Our pole-top fuse cutout drops its 20 A fuse unit open in a hinge. Design the piece at the unit's foot that carries it, conducts, and lets a pole lift it out. Datum: hinge axis, unit closed, x outward, z up the unit.

- Hinge: open pockets for 12.7 mm pins, in prongs 42 mm apart and 7 mm thick.
- Catches 14.8 mm apart, 18 to 21 mm off the middle, release it only near 123° open.
- Contact strips, 14.5 to 20 mm off the middle, press at 10 mm radius.
- Stops at 143°: flats from (2.8, −17) to (9.2, −23.3), from 14 mm off the middle outward. Blow: 80 N m (estimate).
- Unit: 5/16-18 stud at x 4, its 19 mm collar seating at z 10, thread 19 mm long. Heel 24.5 mm thick, from z 15.1 up, its back at x −8.9. From x 14.6 outward the unit reaches down to z −3.4.
- Pole hook: 20 mm opening, bearing near x −34, z 0. Room: 48 mm radius, 10 mm wide.

Outdoors, 30 years. 20,000 a year.

One piece must be axle, contact, stop and lifting eye. I sand cast it in aluminium bronze, which conducts and stands the weather, and silver it for the contact strips.

The 12.7 mm pins reach 31 mm from the middle, through both prongs. Between them the hubs are 20 mm round, but their outer 3 mm has flats 13.2 mm apart. These pass the 14.8 mm gap between the catches only near 123°; at other angles the round part is held.

The stud's collar sits on a shelf 6.5 mm thick. With washer and nut that uses 15.2 of the 19 mm of thread. Cheeks 25.8 mm apart take the heel, so the unit can't turn on its stud.

The front face leans 8° to lie flat on the stops. The blow gives 80 N m / 17.5 mm = 4.6 kN, on two patches of 3 × 7 mm: 109 MPa. The shelf's corners may yield at the surface; a drop test must show it.

The eye is 8 mm thick and passes 24 mm.

CAD program (CadQuery, mm):

```python
"""Trunnion."""

from math import cos, radians, sin, tan
import cadquery as cq

DRAFT = 2
BOLT_HOLE = 8.7
HANGS, SWING = 135, 143  # degrees open: at rest, and with the trunnion on the hinge's stops
PIN_D, PIN_END, HUB_R, TRUNNION_HALF, TRUNNION_TOP = 12.7, 31, 10, 20, 23
STUD_X = 4
STUD_SEAT = 10
STUD_GRIP = 6.5
STUD_COLLAR_D = 19
LIFT_OUT, CAM_Y, CAM_FLAT = 123, 17, 6.6  # the hub's flats pass the catches when the unit hangs by its eye
EYE = [(-10, 6), (-17, -7, 8), (-41, -7, 15), (-45, 17, 15), (-23, 41, 8), (-10, 34, 4)]
EYE_OPENING = [(-15, 7, 3), (-19.5, -2, 4), (-36.8, -2, 10), (-39.7, 15.5, 10), (-22, 34.7, 3), (-15, 31, 3)]  # passes 24


def rounded(wire, corners):
    """A sketch of the wire, rounded at each corner (x, y, radius)."""
    face = cq.Face.makeFromWires(wire)
    for x, y, radius in (c for c in corners if len(c) > 2):
        corner = min(face.Vertices(), key=lambda v: (v.Center() - cq.Vector(x, y, 0)).Length)
        face = face.fillet2D(radius, [corner])
    return cq.Sketch().face(face.outerWire())


def outline(corners):
    return rounded(cq.Wire.makePolygon([cq.Vector(c[0], c[1], 0) for c in corners], close=True), corners)


def inset(corners, distance):
    """The corners of the outline moved in by distance, with their radii reduced to suit."""
    moved = []
    for before, here, after in zip(corners[-1:] + corners[:-1], corners, corners[1:] + corners[:1]):
        point = cq.Vector(here[0], here[1], 0)
        u = (cq.Vector(before[0], before[1], 0) - point).normalized()
        v = (cq.Vector(after[0], after[1], 0) - point).normalized()
        point = point + (u + v) * (distance / u.cross(v).Length)
        moved.append((point.x, point.y, *[radius - distance for radius in here[2:]]))
    return moved


def half_slab(corners, half, taper):
    """A side outline drawn from the parting y = 0 to y = -half, leaning in by taper."""
    end = outline(inset(corners, half * tan(radians(taper))))
    return (
        cq.Workplane("XZ")
        .placeSketch(outline(corners), end.moved(cq.Location(cq.Vector(0, 0, half))))
        .loft(ruled=True)
    )


def trunnion_pockets():
    """Above, the unit's heel; below, room for its nut"""
    heel = cq.Workplane("XY", origin=(-9.3, 0, STUD_SEAT)).box(39.3, 25.8, 45, centered=(False, True, False))
    nut = cq.Workplane("XY", origin=(-14, 0, -30)).box(44, 20, 30 + STUD_SEAT - STUD_GRIP, centered=(False, True, False))
    return heel, nut


def trunnion_casting():
    lean = radians(SWING - HANGS)
    top = [(HUB_R / cos(lean) - TRUNNION_TOP * tan(lean), TRUNNION_TOP, 1), (-13, TRUNNION_TOP, 3), (-13, 10, 3)]
    plate = (
        cq.Workplane("XY")
        .moveTo(-HUB_R, 0)
        .threePointArc((0, -HUB_R), (HUB_R * cos(lean), HUB_R * sin(lean)))
        .lineTo(*top[0][:2])
        .lineTo(*top[1][:2])
        .lineTo(*top[2][:2])
        .close()
        .val()
    )
    body = (
        cq.Workplane("XZ", origin=(0, CAM_Y, 0))
        .placeSketch(rounded(plate, top))
        .extrude(CAM_Y, taper=-1)
        .mirror("XZ", union=True)
    )

    flats = (
        cq.Workplane("XZ")
        .circle(HUB_R)
        .extrude(TRUNNION_HALF, both=True)
        .intersect(
            cq.Workplane("XZ")
            .transformed(rotate=(0, 0, LIFT_OUT))
            .rect(2 * CAM_FLAT, 40)
            .extrude(TRUNNION_HALF, both=True)
        )
    )

    seat_length = STUD_X + STUD_COLLAR_D / 2
    seat = (
        cq.Workplane("XZ")
        .center(seat_length / 2, STUD_SEAT - STUD_GRIP / 2)
        .rect(seat_length, STUD_GRIP)
        .extrude(10, taper=1)
        .mirror("XZ", union=True)
    )

    # half profile of the pin, with its draft, end chamfer and centre
    lean_in = radians(1)
    end_r = PIN_D / 2 - (PIN_END - TRUNNION_HALF) * tan(lean_in)
    pin = (
        cq.Workplane("XY")
        .polyline([
            (0, TRUNNION_HALF),
            (PIN_D / 2, TRUNNION_HALF),
            (end_r + sin(lean_in), PIN_END - cos(lean_in)),
            (end_r - 1, PIN_END),
            (3.5, PIN_END),
            (2.5, PIN_END - 1),
            (0, PIN_END - 1),
        ])
        .close()
        .revolve(360, (0, 0, 0), (0, 1, 0))
    )

    body = body.union(flats).union(seat).union(pin).union(pin.mirror("XZ"))
    for pocket in trunnion_pockets():
        body = body.cut(pocket)

    eye = half_slab(EYE, 4, DRAFT).faces("<Y").edges().fillet(1.5).mirror("XZ", union=True)
    opening = half_slab(EYE_OPENING, 5, -DRAFT).mirror("XZ", union=True)
    return body.union(eye).cut(opening)


bolt_hole = cq.Workplane("XY", origin=(STUD_X, 0, STUD_SEAT)).circle(BOLT_HOLE / 2).extrude(STUD_GRIP + 1, both=True)

result = trunnion_casting().cut(bolt_hole)
```
